Each wheel of a pool-cleaning robot is fixed to a short axle that turns in the plastic base, wetted only by pool water. Datum: the outer face of the base's bearing.

- Bearing: plain bore of 8.3 mm, from the datum to 14.3 mm inboard.
- Wheel: its hub begins 2.3 mm outboard, with a blind seat 10.4 mm deep. Ribs in the seat leave 7.91 mm for a tight fit.
- Inboard, a shim ring of 8 x 14 x 0.5 mm and a 0.9 mm clip for a 7 mm groove (DIN 6799) hold the axle in.
- The filter's wall lies 19.5 mm inboard.
- Load: up to 120 N, 5.5 mm outboard of the datum, when the robot is set down full of water. In use, about 55 rpm.
- Salt or chlorinated water.
- 120,000 a year.

At 120,000 a year this is a job for a heading machine: stainless wire, with the collar upset, the groove and the knurl rolled, and almost no waste. Salt water calls for 316.

Strength doesn't set the size. 120 N at 5.5 mm gives 660 N mm, and an 8 mm bar has a section modulus of 50 mm³, so the stress is 13 N/mm². The 8 mm follows from bore, shim and hub, and keeps the pressure in the plastic near 1 N/mm² on average, and about 7 N/mm² at the outer edge, where the overhung load tips the axle.

The collar is 12 mm across and 2 mm thick. It fills the space between bearing and hub but for 0.3 mm, takes the side thrust, and stops the wheel when it is pressed on. Outboard of it, 10 mm of shank grips the hub, 0.4 mm short of the seat's end. The hub's polypropylene ribs slacken with time, and the wheel could work its way off a smooth shank. So the grip has a diamond knurl, 0.2 mm deep, with its tips 1 mm apart round the shank. It is rolled from a blank of 7.8 mm to 8 mm over its tips, so that it cuts 0.09 mm into the ribs, measured on the diameter.

The groove lies just past the shim and leaves about 0.6 mm of end play in all. The inner end stops 1.8 mm before the filter, and both ends are chamfered by 0.5 mm to enter their bores.

The model, in FreeCAD:

```python
"""Axle. Along Z, outward, from the collar's inner face."""

import math
import FreeCAD as App
import Part
from FreeCAD import Vector

BEARING_Y = 120
AXLE_D, AXLE_IN, AXLE_COLLAR, AXLE_GRIP = 8, 18, 2, 10
KNURL_TIPS, KNURL_ROWS, KNURL_DEPTH = 25, 11, 0.2  # a diamond knurl, AXLE_D over its tips
CLIP_Y, CLIP_GROOVE_D, CLIP_T = 104, 7, 0.9  # DIN 6799


def turned(*points):
    """A half section (radius, z) revolved about Z."""
    corners = [Vector(u, 0, z) for u, z in points]
    face = Part.Face(Part.makePolygon(corners + corners[:1]))
    return face.revolve(Vector(0, 0, 0), Vector(0, 0, 1), 360)


def knurled_grip():
    """The shank in the hub: each row of tips is staggered by half a pitch, and the end is chamfered."""
    def ring(z, *radii):
        corners = [(radii[k % 2], math.pi * k / KNURL_TIPS) for k in range(2 * KNURL_TIPS)]
        points = [Vector(u * math.cos(a), u * math.sin(a), z) for u, a in corners]
        return Part.makePolygon(points + points[:1])

    tip, root, step = AXLE_D / 2, AXLE_D / 2 - KNURL_DEPTH, (AXLE_GRIP - 0.5) / KNURL_ROWS
    rows = [ring(AXLE_COLLAR + k * step, *((root, tip) if k % 2 else (tip, root))) for k in range(KNURL_ROWS + 1)]
    return Part.makeLoft([*rows, ring(AXLE_COLLAR + AXLE_GRIP, tip - 0.5, tip - 0.5)], True, True)


r, groove = AXLE_D / 2, CLIP_Y - BEARING_Y - 0.3
axle = turned((0, -AXLE_IN), (r - 0.5, -AXLE_IN), (r, 0.5 - AXLE_IN), (r, 0), (r + 2, 0), (r + 2, AXLE_COLLAR), (0, AXLE_COLLAR))
collar_rims = [e for e in axle.Edges if isinstance(e.Curve, Part.Circle) and abs(e.Curve.Radius - (r + 2)) < 1e-6]
axle = axle.makeFillet(0.5, collar_rims)
axle = axle.cut(turned((CLIP_GROOVE_D / 2, groove), (r + 1, groove), (r + 1, groove + CLIP_T + 0.05), (CLIP_GROOVE_D / 2, groove + CLIP_T + 0.05)))
axle = axle.fuse(knurled_grip())

result = axle
Part.show(result)
```
